This rotor drives the water through a pool cleaner, straight up through a round shroud. Heights are from a datum 14 mm below the shaft's end.
- Shaft: vertical, 6 mm across with a flat that leaves 5.3, straight for the top 14.5 mm; M3 thread in its end.
- Shroud: bore about 72 mm across beside the rotor.
- Room: a fixed neck ends 6 mm below the datum, and guide vanes begin 55 mm above it.
- Motor: 2,800 rpm, 0.25 N m rated, anticlockwise seen from above, one way only.
- Flow wanted: 16 m³/h upward.
- It must come off for service, and must not work loose.
- Pool water with fine sand that passes a mesh. 60,000 a year.

Much water at little pressure calls for an axial rotor. Three helical blades of 42 mm pitch advance the water at most 42 mm x 46.7 turns a second = 1.96 m/s. Through the ring between a 21 mm hub and the 70 mm tips that makes 25 m³/h, so 16 leaves about a third for slip. The tips run about 1 mm from the shroud.

Each blade sweeps 96°. Three take 288°, so none overlaps the next, and two mould halves form them without slides; the parting climbs along each blade. Glass-filled polypropylene keeps the blades, 2.2 mm thick along the shaft, stiff in water.

The bore has the shaft's flat and tightens toward the top, so the rotor sits almost without play. An M3 screw clamps a 2.5 mm floor on the shaft's end, and the water's drag turns the rotor in the screw's tightening direction. The flat takes nearly all of that drag, though, and the plastic floor creeps under the screw's head, so the screw goes in with threadlocker, which keeps it from working loose. A ring-shaped hollow from above keeps the hub's walls even.

CAD program (CadQuery, mm):

```python
"""Impeller."""

import math
import cadquery as cq

SHUT_OFF = 3.2  # where the halves of a mould shut on each other
SHAFT_END_D = 6
SHAFT_FLAT = 5.3
PUMP_Z = 146
PUMP_SHAFT = 52
IMPELLER_Z, IMPELLER_D, IMPELLER_BLADES, IMPELLER_PITCH, IMPELLER_SWEEP = 184, 70, 3, 42, 96


def sin(a):
    return math.sin(math.radians(a))


def cos(a):
    return math.cos(math.radians(a))


def tan(a):
    return math.tan(math.radians(a))


def peg(d, h, draft):
    """A round boss, d across where it starts, that narrows by its draft."""
    return cq.Workplane(obj=cq.Solid.makeCone(d / 2, d / 2 - h * tan(draft), h))


def flatted(z, play):
    """The outline of the bore that takes the flatted end of the pump's shaft."""
    r, x = SHAFT_END_D / 2 + play, SHAFT_FLAT - SHAFT_END_D / 2 + play
    y = math.sqrt(r * r - x * x)
    return cq.Workplane("XY", origin=(0, 0, z)).moveTo(x, y).threePointArc((-r, 0), (x, -y)).close().val()


def impeller_blade(under, over, lean=0.0):
    """One left-hand helical blade; under and over are its faces, from its middle. With lean it is the room under a blade, which flares at its tip and high end."""
    def section(a):
        z, tip, flare = 8 - IMPELLER_PITCH * a / 360, IMPELLER_D / 2, (over - under) * tan(lean)
        corners = []
        for r, dz, more in ((8, under, flare), (tip + flare, under, flare), (tip, over, 0), (8, over, 0)):
            back = (0.5 - a / IMPELLER_SWEEP) * (0.5 * bool(lean) + more)
            corners.append(cq.Vector(r * cos(a) + back * sin(a), r * sin(a) - back * cos(a), z + dz))
        return cq.Wire.makePolygon(corners, close=True)
    return cq.Workplane(obj=cq.Solid.makeLoft([section(IMPELLER_SWEEP * k / 6) for k in range(-3, 4)]))


end = PUMP_Z + PUMP_SHAFT - IMPELLER_Z
impeller = peg(21.6, end + 6, draft=1.5)

# under each blade the hub's draft runs the other way
under_blade = impeller_blade(-30, 0, lean=SHUT_OFF).intersect(peg(21.8, 15, draft=-1.5))
for shape in (under_blade, impeller_blade(-1.1, 1.1)):
    for k in range(IMPELLER_BLADES):
        impeller = impeller.union(shape.rotate((0, 0, 0), (0, 0, 1), 360 * k / IMPELLER_BLADES))

hollow = (
    cq.Workplane("XZ")
    .polyline([(0, end + 2.5), (5.4, end + 2.5), (5.6, 2.5), (8.1, 2.5), (8.3, end + 6), (0, end + 6)])
    .close()
    .revolve(360, (0, 0, 0), (0, 1, 0))
)
bore = cq.Workplane(obj=cq.Solid.makeLoft([flatted(0, 0.3), flatted(1.5, 0.13), flatted(end, 0.01)], True))
vent = cq.Workplane("XY", origin=(0, 0, end)).circle(3.4 / 2).extrude(3)

result = impeller.cut(hollow).cut(bore).cut(vent)
```
